- Drives the rotor gear of a toy drone from a small brushed motor.
- Mating gear: acetal, 46 teeth, module 0.3, 20° pressure angle, profile shift -0.35, already thinned for backlash. Centre distance 8.55 mm.
- Heights from the motor's front face: gear teeth from 1.5 to 3.3 mm; a motor boss up to 0.5; shaft end at 3.5.
- Motor shaft 1.0 mm across, with a knurl 1.06 across its crests from 1.3 to 3.1 mm.
- It is fitted to the motor first and then passes through a 4.6 mm hole.
- Torque 2.1 mN m at most, about 30,000 rpm in hover, a trace of grease.
- 800,000 a year, four in each craft.

The centre distance fixes the count: 2 x 8.55/0.3 - 46 = 11 teeth. So few teeth would be undercut at the root. A shift of +0.35 practically removes that, and balances the gear's -0.35, so the centre distance stays standard. The tip circle becomes 4.1 mm and passes the 4.6 hole.

At 800,000 a year, injection moulding gives finished teeth in one step. PA6 is tough enough to be pressed over a knurl, and runs well against acetal. The tooth load is small: 2.1/1.65 = 1.3 N.

The bore is 0.99 mm, a light press on the plain shaft and a firm one on the knurl, so no glue or flat is needed. The pinion is 2.7 long. Seated 1.0 above the motor's face, it overlaps the gear by at least 0.4 at each side, so small errors in height cost no tooth width.

CAD program (CadQuery, mm):

```python
"""Pinion. Pressed on the knurl of the motor's shaft"""

import math
import cadquery as cq

MODULE = 0.3
PINION_TEETH = 11
SHIFT = 0.35
BACKLASH = 0.08
PINION_T = 2.7
PINION_BORE = 0.99


def polar(radius, angle):
    return (radius * math.cos(math.radians(angle)), radius * math.sin(math.radians(angle)))


def gear_outline(teeth, shift):
    """Involute teeth of 20 degrees, the first on +X."""
    pressure = math.radians(20)
    pitch = MODULE * teeth / 2
    base, tip, root = pitch * math.cos(pressure), pitch + MODULE * (1 + shift), pitch - MODULE * (1.25 - shift)
    involute = lambda angle: math.tan(angle) - angle
    thick = MODULE * (math.pi / 2 + 2 * shift * math.tan(pressure)) - BACKLASH * (shift < 0)
    half = lambda r: math.degrees(thick / (2 * pitch) + involute(pressure) - involute(math.acos(min(base / r, 1))))
    start = max(base, root)
    radii = [start + (tip - start) * share for share in (0, 0.15, 0.4, 0.7, 1)]
    step = 360 / teeth
    outline = cq.Workplane("XY").moveTo(*polar(start, -half(start)))
    for k in range(teeth):
        at = k * step
        rise, fall = [polar(r, at - half(r)) for r in radii], [polar(r, at + half(r)) for r in reversed(radii)]
        outline = outline.spline(rise[1:], includeCurrent=True).lineTo(*fall[0]).spline(fall[1:], includeCurrent=True)
        gap = [polar(root, at + half(start)), polar(root, at + step / 2), polar(root, at + step - half(start))]
        if root < base:
            outline = outline.lineTo(*gap[0])
        outline = outline.threePointArc(gap[1], gap[2])
        if root < base:
            outline = outline.lineTo(*polar(start, at + step - half(start)))
    return outline.close()


pinion = (
    gear_outline(PINION_TEETH, SHIFT)
    .moveTo(0, 0)
    .circle(PINION_BORE / 2)
    .extrude(PINION_T)
)

result = pinion
```
